- Sits at each end of a servo motor's magnet rotor. Metal is removed from it to balance the rotor.
- Each end must be able to lose 100 g mm of unbalance.
- Shaft seat: 40.04 mm, plain, up to 120 °C.
- It stands against a steel core 52 across, which has two pegs, 1 high, reaching out to a diameter of 48.6. Magnets on the core reach 58.1 across; the ring stands next to their ends and must not short-circuit their field.
- The finished rotor slides through a stator bore of 60.
- The rotor is balanced with the brake's hub on its shaft, 74 across and 22 away from the front ring. A collar of the shaft, 45 across and 5 long, stands against the rear ring.
- Speed 3000 rpm; 12,000 a year.

Steel beside the magnets would carry their field from pole to pole, so the ring is brass. It also drills cleanly and is heavy. It's turned from tube.

The ring is 58 across, about level with the magnets and clear of the 60 bore, and 8 thick. The brake's hub and the collar are in the way of a drill along the shaft, so the holes are drilled inward from the rim, centred 3.5 from the plain face to stay clear of the recess. A hole of 5 x 5 mm removes 0.83 g at a mean radius of 26.5, or 22 g mm. Six neighbouring holes, 15 degrees apart, make about 120 g mm, a fifth more than is asked.

The bore is 39.98, an interference of 0.06 on the shaft. Brass grows more than steel: over 100 K it loses 0.036 of that, and the remaining 0.024 still holds at 120 °C without a key or glue.

A recess 49.2 across and 1.2 deep clears the core's pegs, so the rim around it bears flat on the core.

The model, in FreeCAD:

```python
"""Balance ring. Drilled from the rim in balancing, to G2.5: a hole of 5 x 5 takes 22 g mm, six of them 120; the holes differ from rotor to rotor."""

import FreeCAD as App
import Part
from FreeCAD import Vector

LEAD_IN = 0.6
CORE_BORE = 40
PRESS = 0.04
BALANCE_D, BALANCE_T, BALANCE_FIT = 58, 8, 0.06  # still tight at 120 C
BALANCE_RECESS = (49.2, 1.2)  # room for the pegs


def section(points):
    """Half section (r, z) to revolve."""
    corners = [Vector(r, 0, z) for r, z in points]
    return Part.Face(Part.makePolygon(corners + corners[:1]))


def sleeve_lines(bore, outside, length, inner=LEAD_IN, outer=0.3):
    """Outside and bore of a chamfered sleeve, both from z = 0 up."""
    return ([(outside / 2 - outer, 0), (outside / 2, outer), (outside / 2, length - outer), (outside / 2 - outer, length)],
            [(bore / 2 + inner, 0), (bore / 2, inner), (bore / 2, length - inner), (bore / 2 + inner, length)])


BALANCE_OUTSIDE, BALANCE_INSIDE = sleeve_lines(CORE_BORE + PRESS - BALANCE_FIT, BALANCE_D, BALANCE_T - BALANCE_RECESS[1])
BALANCE_OUTSIDE[2:] = [(r, z + BALANCE_RECESS[1]) for r, z in BALANCE_OUTSIDE[2:]]
BALANCE_INSIDE += [(BALANCE_RECESS[0] / 2, BALANCE_T - BALANCE_RECESS[1]), (BALANCE_RECESS[0] / 2, BALANCE_T)]

ring = section(BALANCE_OUTSIDE + BALANCE_INSIDE[::-1]).revolve(Vector(0, 0, 0), Vector(0, 0, 1), 360)

result = ring
Part.show(result)
```
